This is the lower part of a table-top vacuum box, at most 60 x 80 x 42 mm with its lid; 3,000 a year. From the centre of its base (x right, y back, z up, mm) it holds a pump whose 24.4 x 31 motor lies along y at x 4, z 15.7, front face y -7, in 6 wide foam bands squeezed to 1 at y -3.5 and 20.5, with a 27 x 17 head and an 8 long port ahead, and a 6.4 x 1.5 boss behind; a valve 13 x 20 x 15 on a 1 mm pad at x -16.7, y 3, with a 9 x 5 round head behind; a board 1.6 x 24 x 30 on edge at x -12.5, y -21.2, its sockets facing front at x -9.2, z 10 and 24; and a 4.4 mm tee at x 20.3, y 4, z 18.5, whose 5.5 mm hose leaves rightward and whose two tubes, as thick on the tee, leave forward and back. The lid rests at z 35, is pushed up with 20 N, and hooks in 11 lower at y -20 and 13.5 right, -20 and 20 left. Its fork, 1.3 x 8.6 at x 23.6, y 4, reaches down round the hose to z 15.7. It must survive a table fall, and 75 °C near the motor.

Everything inside needs its own seat, so one injection moulding in ABS carries them all; at 3,000 a year the tool pays. The box is 52 x 72 mm with 2 mm walls and 1° of draft. Seats are ribs, not blocks: mostly 1.3 mm at the root and drafted 0.5° a side, so they leave the tool and sink little. At 65% of the 2 mm floor, just over the usual 60%, they may leave faint marks on its underside.

Two pairs of ribs cradle the foam bands at 13.2 mm radius. At the rear left they rise to z 21, above the pump's axis, so a sideways fall lands on the shell. End stops stand 0.6 mm off the pump. The board slides down between ribs into a floor groove, and a channel lets its sockets drop behind their windows.

The four lid ledges would be undercuts. Each is therefore formed by a post through a floor window of about 7 x 3.5 mm, which also lets a blade reach the hook. Only the socket windows and the 6.2 mm hose hole need slides.

The part in CadQuery (millimetres):

```python
"""Shell."""

import cadquery as cq
from math import cos, radians, sin, tan

DRAFT, RIB_DRAFT, SHUT_OFF = 1, 0.5, 3  # on walls, on ribs, and where steel shuts on steel
WALL = 2
CORNER_R = 0.5
FLOOR_RIB_T = 1.3
EDGE = 0.3
NOZZLE_L = 5
NOZZLE_CUFF_L = NOZZLE_L + 0.6
NOZZLE_CUFF = (3.5, 5.5, NOZZLE_L, NOZZLE_CUFF_L, 0)
BOX_W, BOX_L, BOX_H, BOX_R = 52, 72, 37, 7.5
LID_T = 2
RIM_Z = BOX_H - LID_T
FIT = 0.3  # play a side at the root of moulded guides
LEAD_IN = 0.4
POCKET_H = 9
WEB_H = 17
WEB_TIE_H = 6
CHEEK_L = 1.8
GROOVE_H = 1.2
FRONT_RIB_T = 1.5
FRONT_RIB_L = 1.2
SNAP_L = 11
SNAP_CATCH, SNAP_LAND, SNAP_NOSE, SNAP_PLAY = 0.6, 0.8, 1.8, 0.15
SNAP_Y, CRADLE_SNAP_Y = 20, 13.5  # the right rear window lies ahead of the motor's cradle
LEDGE_W, LEDGE_Z, LEDGE_CORE_T = 4.5, RIM_Z - SNAP_L + SNAP_PLAY, 2
LEDGE_ROOT_X = BOX_W / 2 - WALL - (RIM_Z - LEDGE_Z) * tan(radians(DRAFT))
SNAP_X = LEDGE_ROOT_X - FIT - SNAP_CATCH
PRY_W, PRY_H = 8, 0.8  # notch in the rear rim
SOCKET_X = -9.2
GROVE_Z, GROVE_WINDOW = 10, (6, 13.5)
BUS_Z, BUS_WINDOW = 24, (5.6, 10.7)
CHANNEL_W, CHANNEL_Z, CHANNEL_PLAY = 6.2, 3, 0.2  # behind the windows
AIR_Y, AIR_Z, HOSE_HOLE_D = 4, 18.5, 6.2
PUMP_X, PUMP_Y, PUMP_Z = 4, -7, 15.7  # the middle of the motor's front face
PUMP_ROOM = 1  # free round the pump, which only the foam touches
MOTOR_D = 24.4
MOTOR_L = 31
MOTOR_BOSS_D = 6.4
PUMP_D = 27
PUMP_HEAD_L = 17
FOAM_T = 1.5
FOAM_W = 6
FOAM_SQUEEZE = 0.5
CRADLE_R = MOTOR_D / 2 + FOAM_T - FOAM_SQUEEZE
CRADLE_PITCH = 24
CRADLE_RIB_PITCH = 3.8
CRADLE_Z = 16.5
HORN_Z, HORN_W, HORN_FOOT = 21, 2.5, 9
CRADLES_Y = [PUMP_Y + (MOTOR_L + side * CRADLE_PITCH) / 2 for side in (-1, 1)]
CRADLE_RIBS_Y = [y + side * CRADLE_RIB_PITCH / 2 for y in CRADLES_Y for side in (-1, 1)]
STOP_PITCH, STOP_GAP, REAR_STOP_W = 14, 0.6, 22
FRONT_STOPS_Z, REAR_STOP_Z, BUTTRESS_Z = (24, 13.4), 19.5, 17  # the lower front stop and the buttresses pass under the tubes
VALVE_W = 13
VALVE_H = 15
VALVE_L = 20
PAD_FITTED = FOAM_T - FOAM_SQUEEZE
VALVE_X, VALVE_Y, VALVE_Z = -16.7, 13, WALL + PAD_FITTED + VALVE_H / 2
VALVE_MID_Y = VALVE_Y - VALVE_L / 2
VALVE_HEAD_D = 9
TEE_X, TEE_HUB, TEE_LIP, TEE_LIP_H, TEE_PLAY = 20.3, 2.2, 1, 1.3, 0.1
GRIP_X = 23.6
GRIP_T = 1.3
GRIP_W = 8.6
TEE_SEAT_X, TEE_SEAT_W = TEE_X - TEE_HUB - TEE_PLAY - TEE_LIP, 2 * (TEE_HUB - TEE_PLAY)
GRIP_WAY_X = GRIP_X + GRIP_T / 2 + TEE_PLAY
BOARD_L, BOARD_H, BOARD_T = 24, 30, 1.6
SOCKET_H = 5
SOCKET_OVERHANG = 1
BOARD_X = SOCKET_X - SOCKET_H / 2
BOARD_Y = -21.2
BOARD_MID_X, BOARD_REAR_Y, SLOT_W = BOARD_X - BOARD_T / 2, BOARD_Y + BOARD_L / 2, BOARD_T + 2 * FIT
SNAPS = [
    cq.Location((0, y, 0), (0, 0, 1), turn)
    for turn, y in ((0, -SNAP_Y), (0, CRADLE_SNAP_Y), (180, -SNAP_Y), (180, SNAP_Y))
]


def rounded(width, length, radius):
    return cq.Sketch().rect(width, length).vertices().fillet(radius)


def box_block(inset, depth):
    """The box's outline, inset at the rim and drafted down to that depth."""
    outline = rounded(BOX_W - 2 * inset, BOX_L - 2 * inset, BOX_R - inset)
    return cq.Workplane("XY", origin=(0, 0, RIM_Z)).placeSketch(outline).extrude(-depth, taper=DRAFT)


def notch(u, v, width, y, length):
    """A drafted slot with a round end about (u, v), open upward, that runs back from y."""
    r, spread = width / 2, BOX_H * tan(radians(DRAFT))
    side, foot = r * cos(radians(DRAFT)), v - r * sin(radians(DRAFT))
    return (
        cq.Workplane("XZ", origin=(0, y, 0))
        .moveTo(u - side, foot)
        .threePointArc((u, v - r), (u + side, foot))
        .lineTo(u + side + spread, foot + BOX_H)
        .lineTo(u - side - spread, foot + BOX_H)
        .close()
        .extrude(-length)
    )


def rib(start, end, root_z, tip_z, thickness, lead_in=0):
    """A rib between two points of the plan, drafted all round from its root; lead_in chamfers its tip at the second point."""
    run = cq.Vector(*end) - cq.Vector(*start)
    web = (
        cq.Workplane(cq.Plane((*start, root_z), run, (0, 0, 1)))
        .rect(run.Length, thickness, centered=(False, True))
        .extrude(tip_z - root_z, taper=RIB_DRAFT)
    )
    if lead_in:
        web = web.faces(">Z").edges(cq.selectors.DirectionMinMaxSelector(run)).chamfer(lead_in)
    return web


def floor_rib(start, end, top, thickness=FLOOR_RIB_T, lead_in=0):
    return rib(start, end, WALL, top, thickness, lead_in)


def flat_at(z):
    """Selects the edges that lie flat at height z."""
    return cq.selectors.BoxSelector((-BOX_W, -BOX_L, z - 0.01), (BOX_W, BOX_L, z + 0.01), boundingbox=True)


def wall_way(x, y, z, width, length):
    """A drafted way down from the shell's rim, of that width and length at its floor z."""
    spread = 2 * (RIM_Z - z) * tan(radians(RIB_DRAFT))
    return (
        cq.Workplane("XY", origin=(x, y, RIM_Z))
        .rect(width + spread, length + spread)
        .extrude(z - RIM_Z, taper=RIB_DRAFT)
    )


def mouth(x, y, z, width, length, depth):
    """The lead-in, from its top at z, of a pocket for a part of that width and length."""
    return (
        cq.Workplane("XY", origin=(x, y, z))
        .rect(width + 2 * (FIT + LEAD_IN), length + 2 * (FIT + LEAD_IN))
        .extrude(-depth, taper=45)
    )


def row(count, pitch):
    return [(k - (count - 1) / 2) * pitch for k in range(count)]


def socket_window(z, size):
    return (
        cq.Workplane("XZ", origin=(SOCKET_X, -BOX_L / 2, z))
        .placeSketch(rounded(*size, 0.3))
        .extrude(-WALL, taper=DRAFT)
    )


def socket_channel():
    return wall_way(SOCKET_X, BOARD_Y - BOARD_L / 2 - SOCKET_OVERHANG - CHANNEL_PLAY + WALL / 2, CHANNEL_Z, CHANNEL_W, WALL)


def fork_way():
    return wall_way(GRIP_WAY_X - WALL / 2, AIR_Y, AIR_Z - HOSE_HOLE_D / 2 - FIT, WALL, GRIP_W + 2 * FIT)


def ledge():
    """The ramped ledge that a snap arm hooks under, on the right wall and about y = 0."""
    wall, land_z = LEDGE_ROOT_X + WALL / 2, LEDGE_Z + SNAP_LAND
    top = land_z + (wall - SNAP_X) * SNAP_NOSE / (SNAP_CATCH + FIT)
    return (
        cq.Workplane("XZ", origin=(0, LEDGE_W, 0))
        .polyline([(wall, LEDGE_Z), (SNAP_X, LEDGE_Z), (SNAP_X, land_z), (wall, top)])
        .close()
        .extrude(2 * LEDGE_W)
        .intersect(rib((SNAP_X, 0), (BOX_W / 2, 0), LEDGE_Z, RIM_Z, LEDGE_W))
    )


def ledge_window():
    """The way from that ledge down through the floor."""
    shut, back, half = LEDGE_Z * tan(radians(SHUT_OFF)), LEDGE_ROOT_X - LEDGE_CORE_T, LEDGE_W / 2
    across = (
        cq.Workplane("YZ")
        .polyline([(-half - shut, 0), (half + shut, 0), (half, LEDGE_Z), (-half, LEDGE_Z)])
        .close()
        .extrude(BOX_W)
    )
    return (
        cq.Workplane("XZ", origin=(0, LEDGE_W, 0))
        .polyline([
            (back - shut, 0),
            (LEDGE_ROOT_X + LEDGE_Z * tan(radians(RIB_DRAFT)), 0),
            (LEDGE_ROOT_X, LEDGE_Z),
            (back, LEDGE_Z),
        ])
        .close()
        .extrude(2 * LEDGE_W)
        .intersect(across)
    )


def pry_notch():
    return cq.Workplane("XY", origin=(0, BOX_L / 2, RIM_Z)).rect(PRY_W, WALL).extrude(-PRY_H, taper=SHUT_OFF)


side_wall, end_wall, half = (BOX_W - WALL) / 2, (BOX_L - WALL) / 2, FLOOR_RIB_T / 2
nose, tail = PUMP_Y - PUMP_HEAD_L - STOP_GAP, PUMP_Y + MOTOR_L + STOP_GAP
pocket_x, pocket_y, pocket_z = VALVE_X + VALVE_W / 2 + FIT + half, VALVE_Y + FIT + half, WALL + POCKET_H
left, seat_z, lip_x = PUMP_X - CRADLE_R, AIR_Z - TEE_HUB, TEE_SEAT_X + TEE_LIP / 2
board_front, web_y, web_z = BOARD_Y - BOARD_L / 2, BOARD_REAR_Y + FIT + half, WALL + WEB_H

shell = box_block(0, RIM_Z).cut(box_block(WALL, RIM_Z - WALL))

# Two cradles of two ribs each for the wrapped motor, grooved for the tubes; the front one stops short beside the valve
for y in CRADLE_RIBS_Y:
    shell = shell.union(floor_rib((PUMP_X - half, y), (side_wall, y), CRADLE_Z))
for y in CRADLE_RIBS_Y[:2]:
    shell = shell.union(floor_rib((pocket_x, y), (PUMP_X, y), pocket_z))
for y, foot in zip(CRADLE_RIBS_Y[2:], (HORN_W, HORN_FOOT)):
    shell = shell.union(floor_rib((left - foot, y), (PUMP_X, y), HORN_Z))
shell = (
    shell.cut(notch(PUMP_X, PUMP_Z, 2 * CRADLE_R, PUMP_Y, MOTOR_L))
    .cut(notch(TEE_X, AIR_Z, NOZZLE_CUFF[1] + FIT, PUMP_Y, MOTOR_L))
    .cut(mouth(PUMP_X, CRADLES_Y[1], HORN_Z, 2 * CRADLE_R, FOAM_W, LEAD_IN + FIT))
)

# Two ribs stop the pump's head; a buttressed wall, notched for the bearing's boss, stops the motor
shell = shell.union(
    floor_rib((PUMP_X, tail + FLOOR_RIB_T), (PUMP_X, tail), REAR_STOP_Z, REAR_STOP_W, LEAD_IN)
).cut(notch(PUMP_X, PUMP_Z, MOTOR_BOSS_D + 2 * PUMP_ROOM, tail, FLOOR_RIB_T))
for x, top in zip(row(2, STOP_PITCH), FRONT_STOPS_Z):
    shell = shell.union(floor_rib((PUMP_X + x, -end_wall), (PUMP_X + x, nose), top, lead_in=LEAD_IN))
    shell = shell.union(floor_rib((PUMP_X + x, tail + half), (PUMP_X + x, end_wall), BUTTRESS_Z))

# The valve's pocket, between the left wall, the board's web and two walls of its own
shell = (
    shell.union(floor_rib((pocket_x, CRADLE_RIBS_Y[0] - half), (pocket_x, pocket_y + half), pocket_z))
    .union(floor_rib((-side_wall, pocket_y), (pocket_x, pocket_y), pocket_z))
    .cut(notch(VALVE_X, VALVE_Z, VALVE_HEAD_D + 4 * FIT, pocket_y - half, FLOOR_RIB_T))
    .cut(mouth(VALVE_X + LEAD_IN, VALVE_MID_Y + LEAD_IN, pocket_z, VALVE_W - 2 * LEAD_IN, VALVE_L - 2 * LEAD_IN, LEAD_IN))
)

# The tee's seat, whose lip takes the push when the main hose goes on, and a way in the wall for the lid's fork
shell = (
    shell.cut(fork_way())
    .union(floor_rib((lip_x - half, AIR_Y), (lip_x + half, AIR_Y), seat_z + TEE_LIP_H, TEE_SEAT_W, EDGE))
    .union(floor_rib((lip_x, AIR_Y), (GRIP_WAY_X, AIR_Y), seat_z, lead_in=WALL))
)

# The board slides down between the web's cheeks and along a front rib into a groove; the web is tied to the valve's pocket
shell = (
    shell.union(floor_rib((-side_wall, web_y), (BOARD_MID_X + SLOT_W / 2 + FLOOR_RIB_T, web_y), web_z))
    .union(floor_rib((BOARD_MID_X, web_y), (pocket_x, web_y), WALL + WEB_TIE_H))
    .union(floor_rib((pocket_x, web_y - half), (pocket_x, CRADLE_RIBS_Y[0]), WALL + WEB_TIE_H))
)
for x in row(2, SLOT_W + FLOOR_RIB_T):
    shell = shell.union(floor_rib((BOARD_MID_X + x, BOARD_REAR_Y - CHEEK_L), (BOARD_MID_X + x, web_y), web_z))
    shell = shell.union(floor_rib((BOARD_MID_X + x, -end_wall), (BOARD_MID_X + x, web_y), WALL + GROOVE_H))
guide_x = BOARD_MID_X - (SLOT_W + FRONT_RIB_T) / 2
shell = shell.union(
    floor_rib((guide_x, -end_wall), (guide_x, board_front + FRONT_RIB_L), WALL + BOARD_H - 1, FRONT_RIB_T)
).cut(mouth(BOARD_MID_X, BOARD_REAR_Y - CHEEK_L, web_z, BOARD_T + FIT, 2 * CHEEK_L + FIT, LEAD_IN + FIT))

# Walls and ribs are rounded into the floor, which is then cleared for the board's edge and hollowed under the pump's head
shell = shell.edges(flat_at(WALL)).fillet(CORNER_R)
shell = shell.cut(
    cq.Workplane("XY", origin=(BOARD_MID_X, BOARD_Y, WALL))
    .box(BOARD_T + FIT, BOARD_L + FIT, GROOVE_H, centered=(True, True, False))
)
head = cq.Workplane("XZ", origin=(PUMP_X, nose, PUMP_Z))
head_l = PUMP_HEAD_L + 2 * STOP_GAP
shell = shell.cut(
    head.circle(PUMP_D / 2 + PUMP_ROOM)
    .extrude(-head_l)
    .intersect(cq.Workplane("XZ", origin=(PUMP_X, nose, PUMP_Z)).rect(STOP_PITCH, BOX_H).extrude(-head_l))
)

# A channel lets the sockets slide down close behind their windows
shell = (
    shell.cut(socket_channel())
    .cut(socket_window(GROVE_Z, GROVE_WINDOW))
    .cut(socket_window(BUS_Z, BUS_WINDOW))
    .cut(cq.Workplane("YZ", origin=(side_wall - WALL / 2, AIR_Y, AIR_Z)).circle(HOSE_HOLE_D / 2).extrude(WALL))
)

# Ledges for the lid's snaps, each over its window, and a notch to lift the lid by
for snap in SNAPS:
    shell = shell.union(cq.Workplane(obj=ledge().val().moved(snap)))
for snap in SNAPS:
    shell = shell.cut(cq.Workplane(obj=ledge_window().val().moved(snap)))
shell = shell.cut(pry_notch())

result = shell
```
